Design the cover that closes a delivery robot's body between its nose and its cargo lid. It lives in sun and rain.

In the robot's frame (x aft, z above ground, y from the centre plane), its neighbours end at z = 602 for the nose cover, x = -155 for the lid, and y = ±130 for the two side panels. The lid opens upward many times a day; the others stay still. The outside must run on flush from them: along the centre through (-326, 616), (-222, 644) and (-157, 652), and along both sides from (-274, 590) on the nose cover through (-208, 629) and (-157, 640).

Underneath, four mounting lugs and two seal channels attach near the edges. Sponge seals push up on the outer 7 mm of every edge with 8 kPa, about 45 N in all. No fixings may show. Fifty a year; tooling money is short.

Sun and a visible surface point to ASA, and fifty a year to vacuum forming, which needs one cheap mould. An injection tool would never pay back here.

The surface rises from the nose, levels out toward the lid and falls to both sides. It has no undercut from above, so it lifts straight off the mould. The crown also stiffens the 2.5 mm wall against the 45 N of the seals.

Trimming sets the gaps. I leave 2 mm to the lid, which moves, and 0.6 mm to the nose and the side panels, which don't. That makes the cover 258.8 mm wide.

It has no holes, ribs or returned edges. Lugs and seal channels are bonded to the smooth inside, so nothing shows outside and the edges need only one trimming operation.

CAD program (FreeCAD, mm):

```python
"""Brow cover."""

import math
import FreeCAD as App
import Part
from FreeCAD import Vector

BAND = 130
WALL = 2.5
SEAM = 0.6
SKIN_ROWS = [  # spine, rim
    ((50, 190), (50, 196)),
    ((-100, 193), (-100, 199)),
    ((-195, 200), (-192, 208)),
    ((-280, 216), (-266, 228)),
    ((-346, 262), (-313, 272)),
    ((-368, 322), (-328, 325)),
    ((-384, 410), (-328, 410)),
    ((-389, 485), (-326, 490)),
    ((-369, 555), (-312, 539)),
    ((-326, 616), (-274, 590)),
    ((-222, 644), (-208, 629)),
    ((-130, 654), (-130, 644)),
    ((0, 657), (0, 648)),
    ((130, 654), (130, 646)),
    ((262, 647), (260, 639)),
    ((352, 631), (348, 621)),
    ((412, 572), (398, 566)),
    ((447, 473), (428, 470)),
    ((464, 360), (444, 360)),
    ((455, 268), (440, 270)),
    ((424, 206), (416, 212)),
    ((350, 186), (350, 192)),
    ((200, 188), (200, 194)),
]
SPINE, RIM = range(2)
BROW_Z, LID_FRONT = 602, -155
COVER_SPAN = (-360, LID_FRONT - 2, BROW_Z + SEAM, 670)  # x from, x to, z from, z to
SKIN_RUN = [0.0]
for a, b in zip(SKIN_ROWS, SKIN_ROWS[1:] + SKIN_ROWS[:1]):
    SKIN_RUN.append(SKIN_RUN[-1] + math.dist(a[RIM], b[RIM]))
# Two points for each row of the skin
RUN = [a + (b - a) * k / 2 for a, b in zip(SKIN_RUN, SKIN_RUN[1:]) for k in range(2)]


def closed_spline(points, parameters):
    curve = Part.BSplineCurve()
    curve.interpolate(Points=points, PeriodicFlag=True, Parameters=parameters)
    return curve.toShape()


def outline(column):
    """Points round one column of the skin's rows, and their inward normals."""
    edge = closed_spline([Vector(row[column][0], 0, row[column][1]) for row in SKIN_ROWS], SKIN_RUN)
    return [(edge.valueAt(t), edge.tangentAt(t).cross(Vector(0, -1, 0))) for t in RUN]


def hull(depth=0, past=0):
    """A loft across the robot from rim over spine to rim, depth under the skin."""
    spine, rim = outline(SPINE), outline(RIM)
    width = 2 * BAND
    wires = []
    for s in (-past / width, 0.25, 0.5, 0.75, 1 + past / width):
        share = 4 * s * (1 - s)
        points = []
        for (spine_point, spine_normal), (rim_point, rim_normal) in zip(spine, rim):
            point = spine_point * share + rim_point * (1 - share)
            inward = (spine_normal * share + rim_normal * (1 - share)).normalize()
            rate = (spine_point - rim_point) * (4 - 8 * s)
            inset = depth * math.hypot(1, rate.dot(inward) / width)
            points.append(point + inward * inset + Vector(0, width * s - BAND, 0))
        wires.append(Part.Wire([closed_spline(points, RUN + SKIN_RUN[-1:])]))
    return Part.makeLoft(wires, True, False, False, 8)


x0, x1, z0, z1 = COVER_SPAN
half = BAND - SEAM
span = Part.makeBox(x1 - x0, 2 * half, z1 - z0, Vector(x0, -half, z0))
cover = hull().common(span).cut(hull(WALL, 2))

result = cover
Part.show(result)
```
